On a crusher's rotor turning at 1,030 rpm, each of these pieces carries three hammers side by side, 118 mm apart and centred 296 mm from the axis; every hammer pulls outward with 36 kN, has a tongue 59.6 mm wide, 74 mm long and 14 mm high with an M24 bolt through it, and may take a blow of about 60 kN. Two 40 mm discs, 59 mm either side of the piece's middle, hold it in notches 60 mm deep that start at a radius of 215.5 mm, under claws whose inner faces are at 321 mm; its face stands 10 mm proud of the discs' arms. The next piece in the row is centred 354 mm away, the hammers are 115 mm wide, and 360 pieces a year are needed.

The outward pull must not hang on bolts or welds. A groove 60 mm wide and 16 mm deep takes the tongues, and two 45 mm deep slots in the outer edge take the discs' claws. The middle tongue bears on 66 mm of groove wall, about 44 MPa.

I mill the bar from S355, which can be welded to the discs. It is 352 x 150 x 70 mm and leaves 2 mm to its neighbour. A 60 kN blow at an outer hammer's far edge acts 96 mm beyond the disc. Counting only the 54 mm of steel under the groove, that bends the slotted section at about 113 MPa, before any notch effect.

Sharp corners there would start cracks, so the slots have R5 roots beside a 42 mm flat floor, and the groove has R2. The groove's 1.5 mm edge chamfers clear the tongues' root fillets.

CAD program (CadQuery, mm):

```python
"""Seat bar. Takes the blow on its face, and the hammers' centrifugal pull in its groove; the discs' claws lie in two slots in its outer edge. Groove and slots have rounded roots. The origin is on the face, 296 mm from the rotor's axis; +Y points outward, and the hammers lie on the +Z side."""

import cadquery as cq

M24_HOLE = 25
PITCH = 118
DISC_T = 40
PER_BAR = 3
CLAW_W = 45
CLAW_SLOT = DISC_T + 2
CLAW_SLOT_R, GROOVE_R = 5, 2  # root radii in the seat bars: beside each slot's flat floor, and under the hammers' tongues
BAR_L, BAR_W, BAR_T, BAR_IN, GROOVE_W, GROOVE_H, GROOVE_EDGE = PER_BAR * PITCH - 2, 150, 70, 80, 60, 16, 1.5
HANGING = (True, True, False)

groove = (
    cq.Workplane("XY", origin=(0, 0, -GROOVE_H))
    .box(BAR_L, GROOVE_W, GROOVE_H, centered=HANGING)
    .edges("|X and <Z")
    .fillet(GROOVE_R)
)

claw_slots = (
    cq.Workplane("XY", origin=(0, BAR_W - BAR_IN, 0))
    .rarray(PITCH, 1, PER_BAR - 1, 1)
    .rect(CLAW_SLOT + 2 * CLAW_SLOT_R, 2 * CLAW_W)
    .extrude(-BAR_T)
    .edges("|Z")
    .fillet(CLAW_SLOT_R)
)

piece = (
    cq.Workplane("XY", origin=(0, BAR_W / 2 - BAR_IN, -BAR_T))
    .box(BAR_L, BAR_W, BAR_T, centered=HANGING)
    .cut(groove)
    .edges("|X")
    .edges(cq.selectors.BoxSelector((-BAR_L, -GROOVE_W, -1), (BAR_L, GROOVE_W, 1)))
    .chamfer(GROOVE_EDGE)
    .copyWorkplane(cq.Workplane("XY"))
    .rarray(PITCH, 1, PER_BAR, 1)
    .hole(M24_HOLE)
    .cut(claw_slots)
)

result = piece
```
